A screw lid needs a soft ring between its roof and the rim of a laboratory vessel. The lid's roof is the datum.

- The rim is a flat land from 66.8 to 70.2 mm diameter. It stops 2.5 mm below the roof when the lid is tight.
- The lid has a plain central hub of 61 mm, and a bore of 82 mm round it, which meets the roof in a corner of 0.5 mm radius. In that bore a bead begins 2.8 mm down and reaches in to 80 mm diameter.
- The ring must stay in the lid without adhesive, and come out for washing.
- Tightening at 6.5 N m presses it with about 365 N.
- It touches water and media, ethanol and bleach, and sees steam at 121 °C for 20 minutes.
- Make 20,000 a year.

With 2.5 mm left between roof and rim, a 3 mm ring is squeezed by 0.5 mm, or 17%. That is enough to follow small faults in the rim. The 365 N spread over the land gives about 1 MPa, so I choose a soft TPE of 50 Shore A, in a grade for steam.

The bore is 59.8 mm, so the ring stretches 1.2 mm over the hub and grips it. The outside is 81.8 mm before stretching: it fills the 82 mm bore and catches at least 0.9 mm behind the bead. Both outer edges have a 0.5 mm radius, which fits the rounded corner under the roof and helps the edge past the bead.

It is injection moulded, parted round its edge and gated there, so no witness mark lies on either sealing face.

The part in OpenSCAD (millimetres):

```openscad
// Cap gasket.

$fn = 256;

HUB_D = 61;
GASKET_D = 81.8;
GASKET_T = 3;
GASKET_R = 0.5;
GASKET_STRETCH = 1.2;

module gasket_profile() {
    inner_r = (HUB_D - GASKET_STRETCH) / 2;
    round_x = GASKET_D / 2 - GASKET_R;

    hull() {
        translate([inner_r, 0])
            square([round_x - inner_r, GASKET_T]);
        for (y = [GASKET_R, GASKET_T - GASKET_R])
            translate([round_x, y])
                circle(r = GASKET_R, $fn = 48);
    }
}

module gasket() {
    rotate_extrude()
        gasket_profile();
}

gasket();
```
